We need 20,000 covers a year to keep dust and water jets off a servo motor's encoder and hold its cable. From the sealing face, rearward, the cover centres on a 68.7 mm lip 1.2 mm high and presses a 70 × 1.5 mm O-ring; it clears a 54 mm circuit board, cut flat 21.5 mm above the axis, whose socket reaches 10.3 mm, and four screw heads 5.5 mm across and 3.8 mm high on an 83 mm circle, 30° from horizontal and every 90°. Four M3 × 14 screws, 15.2 mm and 36 mm off the centre lines, hold it to a bracket 4.5 mm thick, a 6 mm cable enters from above at 6 mm through a grommet with an 8.5 mm body and must be squeezed to 5 mm by a bar on two M2.5 screws 12.4 mm apart, 28.5 mm above the axis, and it may be 21 mm deep within an 80 mm square, whose corners are hollowed from 24.8 mm off both centre lines so that a key reaches the motor's mounting bolts.

A closed shell with bosses inside, in this number, is a die casting. A380 also stands jets and knocks. The die parts at the sealing face, so every wall drafts away from it.

The depth is 13.5 mm: a 2.4 mm roof over 11.1 mm of room, which clears the socket by 0.8 mm. Notches 3.5 mm deep sink the M3 heads and let 14 mm screws reach 4 mm into the bracket.

The lobes leave little metal round the neighbouring screw heads. Pockets of 6.3 mm are therefore drilled to size, not left with cast draft; they give 0.4 mm all round and keep about 0.8 mm of outer wall. Other lobes are cored out to stay thin.

Two bosses end at 3.5 mm and a rib at 8.5 mm. A flat bar screwed to the bosses thus closes to exactly 5 mm on the cable, and no one has to judge the squeeze. The grommet's hole is cut afterwards, as it lies across the die's pull.

The part in CadQuery (millimetres):

```python
"""Encoder cover."""

from math import cos, radians, sin, tan
import cadquery as cq

SIZE = 80
HOLLOW_AT, HOLLOW_R, EDGE_R = 24.8, 7, 2.5  # corner hollows that let a key reach the mounting bolts
REAR_AT = 44
LENGTH = 62
REAR_T = 4.5
COVER_AT = REAR_AT + REAR_T
DRAFT = 1.5
CORE_DRAFT = 3
PIN_DRAFT = 2.5
CHAMFER, CAST_R = 0.3, 0.8
TIE_PCD = 83
TIE_ANGLE = 30
CLAMP_SCREW_D = 2.5
LOBE_CORE_D = 5.2
SIDE_CORE_D = 3.4
SIDE_CORE_AT = (14.3, 36.9)
CORE_L = 8.5
LIP_D = 68.7
COVER_L, COVER_WALL = LENGTH - COVER_AT, 2.4
COVER_ROOM = COVER_L - COVER_WALL
COVER_SCREW_AT, NOTCH_W, NOTCH_DEPTH = (15.2, 36), 8, 3.5
COVER_CLEAR_D = 3.4
COVER_BORE = LIP_D + 0.4
TIE_POCKET_D, TIE_POCKET_DEPTH = 6.3, 4.3  # drilled
GROMMET_AT = 54.5
GROMMET_D = 8
GRIP_AT, GRIP_GAP, GRIP_RIB_W, GRIP_BOSS_D, GRIP_HOLE_DEPTH = (6.2, 28.5), 5, 3.5, 5.6, 6.5  # a bar squeezes the cable's jacket onto a rib
GRIP_SEAT = GROMMET_AT - GRIP_GAP / 2


def polar(r, angle):
    return r * cos(radians(angle)), r * sin(radians(angle))


def circle_of(d, count, first):
    return [polar(d / 2, first + 360 * k / count) for k in range(count)]


def four_of(x, y):
    return [(x, y), (-y, x), (-x, -y), (y, -x)]


def lean(height, angle):
    """How far a drafted wall moves sideways over its height."""
    return height * tan(radians(angle))


TIE_HOLES = circle_of(TIE_PCD, 4, TIE_ANGLE)
LOBE_CORES = [(y, x) for x, y in TIE_HOLES]
SIDE_CORES = four_of(-SIDE_CORE_AT[0], SIDE_CORE_AT[1])
COVER_HOLES = four_of(*COVER_SCREW_AT)
GRIP_HOLES = [(side * GRIP_AT[0], GRIP_AT[1]) for side in (-1, 1)]


def body_outline():
    """The square with four hollowed corners that brackets, frame and cover share."""
    hollow = SIZE - 2 * HOLLOW_AT
    inner = HOLLOW_AT + 0.1
    return (
        cq.Sketch()
        .rect(SIZE, SIZE)
        .rarray(SIZE, SIZE, 2, 2)
        .rect(hollow, hollow, mode="s")
        .reset()
        .vertices(cq.selectors.BoxSelector((-inner, -inner, -1), (inner, inner, 1)))
        .fillet(HOLLOW_R)
        .reset()
        .vertices(">X or <X or >Y or <Y")
        .fillet(EDGE_R)
        .reset()
    )


def copies(shape, points, z=0):
    return (
        cq.Workplane("XY", origin=(0, 0, z))
        .pushPoints(points)
        .eachpoint(lambda loc: shape.moved(loc), True)
    )


def core_pin(d, length):
    """The room that a tapered, round-ended pin of the die leaves, from its root along +z."""
    pin = cq.Solid.makeCone(d / 2, d / 2 - lean(length, PIN_DRAFT), length)
    return cq.Workplane(obj=pin).edges(">Z").fillet(CAST_R).val()


def cover_casting():
    """The cover as it leaves the die, which parts at the sealing face."""
    seat, boss_at = COVER_L - NOTCH_DEPTH, GRIP_SEAT - COVER_AT
    casting = (
        cq.Workplane("XY")
        .placeSketch(body_outline())
        .extrude(COVER_L, taper=DRAFT)
        .edges(">Z")
        .fillet(0.5)
    )
    room = (
        cq.Workplane("XZ")
        .polyline([
            (0, 0),
            (COVER_BORE / 2 + CHAMFER, 0),
            (COVER_BORE / 2, CHAMFER),
            (COVER_BORE / 2 - lean(COVER_ROOM, CORE_DRAFT), COVER_ROOM),
            (0, COVER_ROOM),
        ])
        .close()
        .revolve(360, (0, 0), (0, 1))
        .edges(">Z")
        .fillet(CAST_R)
    )
    casting = casting.cut(room)
    # cores that keep the lobes thin
    for cores, d in ((TIE_HOLES + LOBE_CORES, LOBE_CORE_D), (SIDE_CORES, SIDE_CORE_D)):
        casting = casting.cut(copies(core_pin(d, CORE_L), cores))
    # bosses and rib of the cable's clamp
    boss_l = COVER_ROOM - boss_at
    boss = cq.Solid.makeCone(GRIP_BOSS_D / 2, GRIP_BOSS_D / 2 + lean(boss_l, CORE_DRAFT), boss_l)
    rib = (
        cq.Workplane("XY", origin=(0, GRIP_AT[1], boss_at + GRIP_GAP))
        .rect(2 * GRIP_AT[0], GRIP_RIB_W)
        .extrude(boss_l - GRIP_GAP, taper=-2 * CORE_DRAFT)
    )
    casting = casting.union(copies(boss, GRIP_HOLES, boss_at)).union(rib)
    casting = casting.edges(
        cq.selectors.BoxSelector(
            (-GRIP_AT[0] - 5, GRIP_AT[1] - 5, COVER_ROOM - 0.05),
            (GRIP_AT[0] + 5, GRIP_AT[1] + 5, COVER_ROOM + 0.05),
        )
    ).fillet(0.5)
    # notches and holes for its screws
    notch = (
        cq.Workplane("XY", origin=(0, 0, COVER_L))
        .center(COVER_SCREW_AT[0], COVER_SCREW_AT[1] + NOTCH_W / 2)
        .slot2D(2 * NOTCH_W, NOTCH_W, 90)
        .extrude(-NOTCH_DEPTH, taper=CORE_DRAFT)
    )
    for k in range(4):
        casting = casting.cut(notch.rotate((0, 0, 0), (0, 0, 1), 90 * k))
    screw_hole = cq.Solid.makeCone(COVER_CLEAR_D / 2 + lean(seat, PIN_DRAFT), COVER_CLEAR_D / 2, seat)
    return casting.cut(copies(screw_hole, COVER_HOLES))


grommet_hole = (
    cq.Workplane("XZ", origin=(0, SIZE / 2, GROMMET_AT - COVER_AT))
    .circle(GROMMET_D / 2)
    .extrude(7)
)
tie_pockets = (
    cq.Workplane("XY")
    .pushPoints(TIE_HOLES)
    .circle(TIE_POCKET_D / 2)
    .extrude(TIE_POCKET_DEPTH)
)
grip_holes = (
    cq.Workplane("XY", origin=(0, 0, GRIP_SEAT - COVER_AT))
    .pushPoints(GRIP_HOLES)
    .circle(CLAMP_SCREW_D / 2)
    .extrude(GRIP_HOLE_DEPTH)
)

result = cover_casting().cut(grommet_hole).cut(tie_pockets).cut(grip_holes)
```
